Please design the long member between a rover's front wheel bracket and its rocker hub; we need two a year. It slopes at 23°. At each end it meets a rectangular spigot, 45.7 mm high, 35.7 mm wide and 32 mm long, with room wanted for a thin film of epoxy. The spigots' shoulders face each other 492 mm apart. Each spigot has M5 threads in both flanks, 16 mm from its shoulder and 17 mm above and below its middle.

The wheel can push up with 310 N. Its axis is 488 mm, measured level, from the upper shoulder, and its middle stands 100 mm outboard of the member, so there is twist as well as bending. A 6.5 mm cable has to enter near the lower end, run up inside and leave through the upper spigot, which a slot 24 mm high splits into two prongs. Weight counts; the rover works in dust and rain.

Bending plus 31 N m of twist calls for a closed section, and the spigots call for a rectangular bore. Stock 50 × 40 × 2 mm tube in 6061 gives both, with 0.15 mm round the spigot for glue. It is sawn to 492 mm.

Plain, it would weigh about 460 g. I mill thirteen triangular windows through each pair of faces, pointing to either side in turn, which takes off about 180 g and leaves diagonals that still carry the twist. The corners keep 7 mm of each face. At the last window near the rocker the moment is about 140 N m; counted on the four corners alone, that is some 70 MPa. Webs are 6 mm wide and corners have 3.5 mm radii for the cutter. The windows stop 12 mm short of the spigots, so the glued ends stay whole. The lowest ones let the cable in. Anodised.

The part in FreeCAD (millimetres):

```python
"""Front arm. x runs up the member from its lower end, y along its height and z along its width."""

import FreeCAD as App
import Part
from FreeCAD import Vector
from math import atan2, cos, sin, tan

TUBE_H, TUBE_W, TUBE_T = 50, 40, 2
FRONT_ARM_L = 492
TRUSS_PITCH, TRUSS_CHORD, TRUSS_WEB, TRUSS_R = 30, 7, 6, 3.5
SPIGOT_L = 32
SPIGOT_SCREW_V = 17
SNUG_M5 = 5.1


def rounded(points, radius):
    """A polygon with all its corners rounded."""
    points = [Vector(x, y, 0) for x, y in points]
    arcs = []
    for i, corner in enumerate(points):
        to_last = (points[i - 1] - corner).normalize()
        to_next = (points[(i + 1) % len(points)] - corner).normalize()
        half_angle = to_last.getAngle(to_next) / 2
        setback = radius / tan(half_angle)
        inward = (to_last + to_next).normalize()
        start = corner + to_last * setback
        middle = corner + inward * (radius / sin(half_angle) - radius)
        end = corner + to_next * setback
        arcs.append((start, middle, end))
    edges = []
    for i, (start, middle, end) in enumerate(arcs):
        edges.append(Part.Arc(start, middle, end).toShape())
        edges.append(Part.LineSegment(end, arcs[(i + 1) % len(arcs)][0]).toShape())
    return Part.Face(Part.Wire(edges))


def drilled(shape, places, d, depth):
    return shape.cut([Part.makeCylinder(d / 2, depth, place, Vector(0, 0, -1)) for place in places])


def truss_spots(length):
    """The middles of the windows along a leg tube."""
    count = int((length - 2 * SPIGOT_L) / TRUSS_PITCH) - 1
    return [length / 2 + (k - (count - 1) / 2) * TRUSS_PITCH for k in range(count)]


def tube_screws(length):
    return [(u, v) for u in (SPIGOT_L / 2, length - SPIGOT_L / 2) for v in (-SPIGOT_SCREW_V, SPIGOT_SCREW_V)]


def truss_window(width):
    h = width / 2 - TRUSS_CHORD
    slant = atan2(2 * h, TRUSS_PITCH)
    half, tip = TRUSS_PITCH - TRUSS_WEB / 2 / sin(slant), h - TRUSS_WEB / 2 / cos(slant)
    return rounded([(-half, -h), (half, -h), (0, tip)], TRUSS_R)


def truss(length, width, depth):
    """Triangles that point to either side in turn, as prisms centred on the XY plane."""
    window = truss_window(width).translated(Vector(0, 0, -depth / 2)).extrude(Vector(0, 0, depth))
    return [
        window.rotated(Vector(0, 0, 0), Vector(0, 0, 1), 180 * (k % 2)).translated(Vector(u, 0, 0))
        for k, u in enumerate(truss_spots(length))
    ]


def leg_tube(length):
    tube = Part.makeBox(length, TUBE_H, TUBE_W, Vector(0, -TUBE_H / 2, -TUBE_W / 2))
    bore = Part.makeBox(
        length, TUBE_H - 2 * TUBE_T, TUBE_W - 2 * TUBE_T, Vector(0, TUBE_T - TUBE_H / 2, TUBE_T - TUBE_W / 2)
    )
    tube = tube.cut(bore)
    tube = tube.cut(truss(length, TUBE_H, TUBE_W))
    tube = tube.cut([w.rotated(Vector(0, 0, 0), Vector(1, 0, 0), 90) for w in truss(length, TUBE_W, TUBE_H)])
    return drilled(tube, [Vector(u, v, TUBE_W / 2) for u, v in tube_screws(length)], SNUG_M5, TUBE_W)


def make_front_arm():
    return leg_tube(FRONT_ARM_L)


result = make_front_arm()
Part.show(result)
```
